- Closes the case of a vehicle control board, which sits in the electronics bay under a tractor's seats.
- The case's rim is 174 × 130 mm outside, with R6 corners, round an opening of 152 × 108.
- From the rim's centre, six pilot holes for 2.9 mm tapping screws lie at 0 and ±81.5 mm lengthwise and ±59.5 mm across.
- A flat rubber gasket, 1.5 mm thick and shaped like the rim, lies between.
- Nothing stands on the cover. It has to press the gasket and keep out dust and damp that the cooling fans bring in.
- Air in the bay reaches about 55 °C; the tractor shakes on rough concrete.
- It comes off only when the board is changed.
- 150 a year.

With no load on it, the cover is a flat plate whose only work is to press the gasket evenly. It follows the case's outline, 174 × 130 mm with R6 corners, so the whole rim is covered and no edge sticks out to catch cables.

At 150 a year a mould is hard to justify, so the cover is cut from 3 mm aluminium sheet, 5052-H32, and tumbled to take off the burrs. Printing in PA12 powder needs no tool either, and the material stands 55 °C and shaking well. At 3 mm, though, it is too soft to press a gasket between the screws, which stand 81.5 mm apart on the long sides. The short sides span 119 mm without a screw, so the gasket is pressed least there, and a spray test should look at those two edges first.

A light 0.05 MPa on the 11 mm wide rim is 0.55 N/mm. With a strip 40 mm wide along each edge as the beam, and 1600 MPa for PA12, that would bow a long side by 0.9 mm and a short side by 10 mm, while solid rubber 1.5 mm thick gives only a few hundredths. Aluminium, at 70,000 MPa, still bows by 0.23 mm on the short sides, so on solid rubber it does not seal either. The gasket's designer is therefore asked for soft closed-cell rubber foam, 2 mm thick, in the same shape. The screws are turned until it stands at 1.5 mm: about half a turn after the cover touches it, as their pitch is 1.1 mm. Such foam needs about 0.035 MPa, so the short sides bow by 0.16 mm and keep over 0.3 mm of the 0.5 mm squeeze. The program leaves the 1.5 mm gap for it.

Six holes of 3.6 mm clear the screws, so they pull the cover down without biting into it. From 20 to 55 °C the case, which is PA12, grows about 0.3 mm more than the sheet between the centre and a corner screw; holes of 3.2 mm would leave 0.15 mm for that, and these leave 0.35 mm. The cover is symmetrical both ways and cannot be fitted wrongly.

The part in CadQuery (millimetres):

```python
"""Controller cover, cut from aluminium sheet. x and y count from the centre of the case's rim, z up from the case's underside: the rim lies at 44, the cover's underside at 45.5."""

import cadquery as cq

SIDES = (-1, 1)
CONTROLLER_SIZE = (174, 130)
CONTROLLER_H = 44
CONTROLLER_WALL = 3
CONTROLLER_RIM = 11
COVER_SEAL = 1.5  # the foam gasket as the screws squeeze it, from 2


COVER_SCREWS = [(i * (CONTROLLER_SIZE[0] - CONTROLLER_RIM) / 2, j * (CONTROLLER_SIZE[1] - CONTROLLER_RIM) / 2) for i in (-1, 0, 1) for j in SIDES]


result = (
    cq.Workplane("XY", origin=(0, 0, CONTROLLER_H + COVER_SEAL))
    .rect(*CONTROLLER_SIZE)
    .extrude(CONTROLLER_WALL)
    .edges("|Z")
    .fillet(6)
    .faces(">Z")
    .workplane(origin=(0, 0, 0))
    .pushPoints(COVER_SCREWS)
    .hole(3.6)  # wide, as the PA12 case grows more than the sheet
)
```
